Seal the lid of a motor case that stands in flood coolant with oil mist. The lid comes off for service and goes back on the same seal. 300 a year.

Seen from the lid, u runs up and v forward from the case's rear bottom corner, in mm:

- The case is 230 (u) × 323 (v), with the upper front corner cut off from (230, 285) to (192, 323).
- Its flat rim is 17 wide all round.
- M5 screws pass at u = 10: v = 10, 86, 161.5, 237, 313; at u = 220: v = 10, 77.5, 145, 212.5, 280; at v = 10: u = 80, 150; at v = 313: u = 69, 128, 187.
- The lid is 2.5 mm steel sheet and bends a little between screws.
- The seal must not show outside the case or hang into the opening.

NBR rubber stands up to both coolant and oil, and as a flat gasket cut from sheet it needs no mould or groove.

It is 2 mm thick and squeezed to about 1.7 mm, or 15%. That leaves enough spring to follow a sheet lid that bows between screws up to 76 mm apart, and to seal again after the lid has been off.

The outer edge lies 2 mm inside the case and the inner edge 15 mm, which gives a band 13 mm wide. Rubber keeps its volume, so at 1.7 mm thick the band spreads to 13 × 2 / 1.7 = 15.3 mm, or about 1.15 mm at each edge, and stays on the rim. A band that nearly fills the rim, from 0.5 to 17 mm, would spread from 16.5 to 19.4 mm, or about 1.5 mm at each edge. It would then show 1 mm outside the case and hang 1.5 mm into the opening. The screws run through the band in 5.5 mm holes, with at least 2.25 mm of rubber on the inner side. They also keep the gasket from shifting, so it needs no glue. One closed piece avoids joints at the corners, where coolant would creep in.

CAD program (build123d, mm):

```python
"""Lid gasket."""

from build123d import *

SHEET = 2.5
BEND_R = 2
FRAME = 5
GASKET = 2
MID = SHEET / 2
LEFT_W = 192
LEFT_D = 323
LEFT_H = 230
LEFT_CORNER = 37
LEFT_HOOD = Plane.YZ, [(MID, 0), (MID, LEFT_H - MID), (LEFT_D - MID - LEFT_CORNER, LEFT_H - MID), (LEFT_D - MID, LEFT_H - MID - LEFT_CORNER), (LEFT_D - MID, 0)], LEFT_W
LEFT_LID_SCREWS = [(10, v) for v in (10, 86, 161.5, 237, 313)] + [(220, v) for v in (10, 77.5, 145, 212.5, 280)] + [(80, 10), (150, 10), (69, 313), (128, 313), (187, 313)]


def punch(points, d):
    with Locations(*points):
        Circle(d / 2, mode=Mode.SUBTRACT)


def left_section(inset):
    """The left case seen from its lid, so far inside its skin."""
    with BuildSketch() as section:
        Polygon(*[(max(z, MID), y) for y, z in LEFT_HOOD[1]], align=None)
        offset(amount=MID - inset, kind=Kind.INTERSECTION)
        fillet(section.vertices().filter_by(lambda v: v.X > FRAME), max(BEND_R + SHEET - inset, BEND_R))
    return section.sketch


with BuildPart() as gasket:
    with BuildSketch():
        add(left_section(2) - left_section(15))  # squeezed, it spreads about 1.15 at each edge and stays on the rim
        punch(LEFT_LID_SCREWS, 5.5)
    extrude(amount=GASKET)

result = gasket.part
```
